Each corner of a removable duct door needs a fitting that snaps off a fixed pin at about 10 N when the door is shut, yet holds 50 N once it is open 30 degrees. Put the origin on the pin's axis at the lug it stands on, x toward the door's middle, y to the front, z into the door.

The pin is 34 long and 9 across, with flats at x ±2.5 when the door is shut. The lug reaches y 13, and its nose has a ramp 4 high over 8. The door starts at z 2; its rail is 18 wide inside, centred on the pin, with its front wall at y 16 and corner radii of 5 outside and 2 inside. The rail's inner wall and the floor beyond it end at y -10, with a 4.5 hole at x 16.5, z 37. A closing door may sag 8 mm. Indoor use; V-0 material wanted; 24,000 of this hand yearly.

Holding and releasing are split between two features. At the lug, a stiff fork 8 deep has a 9.3 bore and a 5.5 throat. The flats pass it when the door is shut; at 30 degrees the pin can't.

Behind the fork, two jaws 1.9 thick close to a 3.5 mouth. The pin spreads each by 0.75 over a length of 16.2, a strain of 1.5 × 1.9 × 0.75 / 16.2² = 0.8%. Acetal bears that repeatedly and slides well on the pin, but it is not a V-0 material. The 10 N needs a test.

The fork's horns reach 6 mm behind the door's edge. A bevel rising 4.5 over 9 meets the lug's ramp first and lifts the sagging door.

Two cheeks fill the rail to z 64, and a 3 mm tab behind the floor takes the screw. The part is injection moulded, with one slide for the screw hole and one to free the jaws.

The part in build123d (millimetres):

```python
"""Left clip."""

from functools import cache
from math import cos, radians, sin, tan
from build123d import *

DEPTH = 572
DRAFT, RIB_DRAFT = 1, 0.5
PLAY = 0.3  # between mouldings that slide together
PIN_X, PIN_Y = 65, 268
PIN_D = 9
PIN_FLATS = 5
DOOR_WALL = 2
DOOR_BACK = 258
DOOR_FRONT = DEPTH / 2
EDGE_W = 22
EDGE_R = 7
EDGE_INNER_R = 4
SCREW_X, SCREW_Z, SCREW_HOLE = 48.5, 35, 4.5  # in the groove's floor, where a driver reaches it
CLIP_PROUD, CLIP_L, CLIP_BAR = 2, 64, 4
CLIP_BORE, CLIP_BACK = PIN_D + PLAY, -10
FORK_H, FORK_THROAT, FORK_FLARE, FORK_FLOOR = 8, (PIN_FLATS / 2 + 0.25, -5), 7.2, 3
FORK_BACK, FORK_BEVEL = -16, (9, 4.5)  # the bevelled horns reach the lug's ramp ahead of the door's edge, and lift a sagging door
BEVEL_SKEW = 10  # the door is this far open as it meets the ramp; the inner horn then passes over the lug
JAW_Z, JAW_H, JAW_T, JAW_R, JAW_MOUTH = 10, 8, 1.9, 0.6, PIN_FLATS - 1.5
JAW_IN, JAW_OUT = 25, 45  # slopes of a jaw's lead-in and of its catch: about 10 N a clip, on and off
CHEEK_Z, CHEEK_T, CHEEK_BACK = 20, 2, -4
TAB_T, TAB_R, TAB_REACH, TAB_SEAT = 3, 1.5, 22, (12, 21.5)
CLIP_HALF = EDGE_W / 2 - DOOR_WALL - PLAY
CLIP_FRONT = DOOR_FRONT - DOOR_WALL - PLAY - PIN_Y
JAW_ROOT, TAB_Y = CLIP_FRONT - CLIP_BAR, DOOR_BACK - PIN_Y
SLOPE = tan(radians(DRAFT))
UP = (Align.CENTER, Align.CENTER, Align.MIN)


def span(middle, size):
    return middle - size / 2, middle + size / 2


def drafted(plan, z0, z1, angle=DRAFT):
    """A plan raised or sunk from z0 to z1, narrowing as it goes."""
    base = Plane((0, 0, z0), z_dir=(0, 0, z1 - z0))
    with BuildPart() as prism:
        extrude(Pos(Z=z0) * plan, amount=abs(z1 - z0), dir=base.z_dir)
        draft([face for face in prism.faces() if abs(face.normal_at().Z) < 0.5], base, angle)
    return prism.part


def pad(xs, ys, z0, z1, radius=0, angle=DRAFT):
    """A drafted block or window."""
    with BuildSketch() as plan:
        with Locations((sum(xs) / 2, sum(ys) / 2)):
            Rectangle(abs(xs[1] - xs[0]), abs(ys[1] - ys[0]))
        if radius:
            fillet(plan.vertices(), radius)
    return drafted(plan.sketch, z0, z1, angle)


def clip_cheeks():
    """Plan of the two cheeks that fill the door's rail, and of the tab that lies behind its groove."""
    a, b = CLIP_HALF - CHEEK_T, CLIP_HALF
    with BuildSketch() as plan:
        Polygon((-b, CHEEK_BACK), (-a, CHEEK_BACK), (-a, JAW_ROOT), (a, JAW_ROOT), (a, TAB_Y - TAB_T), (TAB_REACH, TAB_Y - TAB_T),
                (TAB_REACH, TAB_Y), (b, TAB_Y), (b, CLIP_FRONT), (-b, CLIP_FRONT), align=None)
        for corner, radius in (((-b, CLIP_FRONT), EDGE_R - DOOR_WALL), ((b, CLIP_FRONT), EDGE_INNER_R - DOOR_WALL), ((b, TAB_Y), TAB_R), ((a, TAB_Y - TAB_T), TAB_R + CHEEK_T)):
            fillet(plan.vertices().sort_by_distance(corner)[0], radius)
    return plan.sketch


def rearward(xs, zs, y0, y1):
    """A drafted block of the clip that narrows from y0 to y1."""
    return Rot(X=90) * pad(xs, zs, -y0, -y1)


def jaw_room():
    """The room between fork and cheeks in which the jaws bend."""
    lean = SLOPE * (JAW_ROOT - FORK_BACK)
    return rearward(span(0, EDGE_W), (FORK_H - lean, CHEEK_Z + lean), FORK_BACK, JAW_ROOT)


def jaw_block(top):
    return rearward(span(0, CLIP_BORE + 2 * JAW_T), (JAW_Z, top), JAW_ROOT, CLIP_BACK)


@cache
def make_left_clip():
    """A stiff keyhole fork is the bearing, and locks onto the flatted pin as the door opens; beyond it two springy jaws latch the shut door."""
    bore, mouth, catch = CLIP_BORE / 2, JAW_MOUTH / 2, radians(JAW_OUT)
    barb = (mouth, (mouth * cos(catch) - bore) / sin(catch))
    tip = (mouth + (barb[1] - CLIP_BACK) * tan(radians(JAW_IN)), CLIP_BACK)
    with BuildSketch() as fork:
        with Locations((0, FORK_BACK)):
            Rectangle(2 * CLIP_HALF, CLIP_FRONT - FORK_BACK, align=(Align.CENTER, Align.MIN))
        for way, radius in ((-1, EDGE_R), (1, EDGE_INNER_R)):
            fillet(fork.vertices().sort_by_distance((way * CLIP_HALF, CLIP_FRONT))[0], radius - DOOR_WALL)
    with BuildSketch() as seat:
        Circle(bore)
        half = [(FORK_THROAT[0], 0), FORK_THROAT, (FORK_FLARE, FORK_BACK)]
        Polygon(*[(-x, y) for x, y in half], *reversed(half), align=None)
    with BuildSketch() as hollow:
        with Locations((0, JAW_ROOT)):
            Rectangle(2 * (CLIP_HALF - CHEEK_T), JAW_ROOT - bore, align=(Align.CENTER, Align.MAX))
        fillet(hollow.vertices().group_by(Axis.Y)[-1], CHEEK_T)
        Circle(bore + CHEEK_T, mode=Mode.SUBTRACT)
    with BuildSketch() as gap:
        with BuildLine():
            Polyline((bore, -bore * tan(catch / 2)), barb, tip, (0, CLIP_BACK), (0, JAW_ROOT - PLAY), (bore, JAW_ROOT - PLAY), close=True)
        make_face()
        mirror(about=Plane.YZ)
        fillet(gap.vertices().group_by(Axis.Y)[-1], JAW_R)
    with BuildPart() as jaws:
        add(jaw_block(JAW_Z + JAW_H))
        add(drafted(gap.sketch, JAW_Z, CHEEK_Z, -RIB_DRAFT), mode=Mode.SUBTRACT)
    with BuildPart() as part:
        add([drafted(fork.sketch, CHEEK_Z, 0, RIB_DRAFT), drafted(clip_cheeks(), CHEEK_Z, CLIP_L, RIB_DRAFT)])
        add([jaw_room(), drafted(seat.sketch, FORK_H, 0, -RIB_DRAFT), drafted(hollow.sketch, 0, FORK_H - FORK_FLOOR)], mode=Mode.SUBTRACT)
        with Locations((0, FORK_THROAT[1])), GridLocations(CLIP_HALF + FORK_THROAT[0], 0, 2, 1):  # cores out the fork's horns
            Cone(1.1, 1, FORK_H - FORK_FLOOR, align=UP, mode=Mode.SUBTRACT)
        split(bisect_by=Plane((-CLIP_HALF, FORK_BACK + FORK_BEVEL[0], 0), z_dir=(-FORK_BEVEL[1] * tan(radians(BEVEL_SKEW)), FORK_BEVEL[1], FORK_BEVEL[0])))
        add(jaws.part)
        fillet([e for e in part.edges() if abs(e.center().Y - JAW_ROOT) < 0.01 and abs(abs(e.center().X) - bore - JAW_T) < 0.01], JAW_R)
        with Locations((TAB_SEAT[0], TAB_Y, CHEEK_Z)):  # square seat against the door
            Box(TAB_SEAT[1] - TAB_SEAT[0], 1, CLIP_L - CHEEK_Z, align=(Align.MIN, Align.MAX, Align.MIN))
        with Locations(Location((PIN_X - SCREW_X, TAB_Y, CLIP_PROUD + SCREW_Z), (90, 0, 0))):
            Cylinder(SCREW_HOLE / 2, 2 * TAB_T + 1, mode=Mode.SUBTRACT)
    return part.part


result = make_left_clip()
```
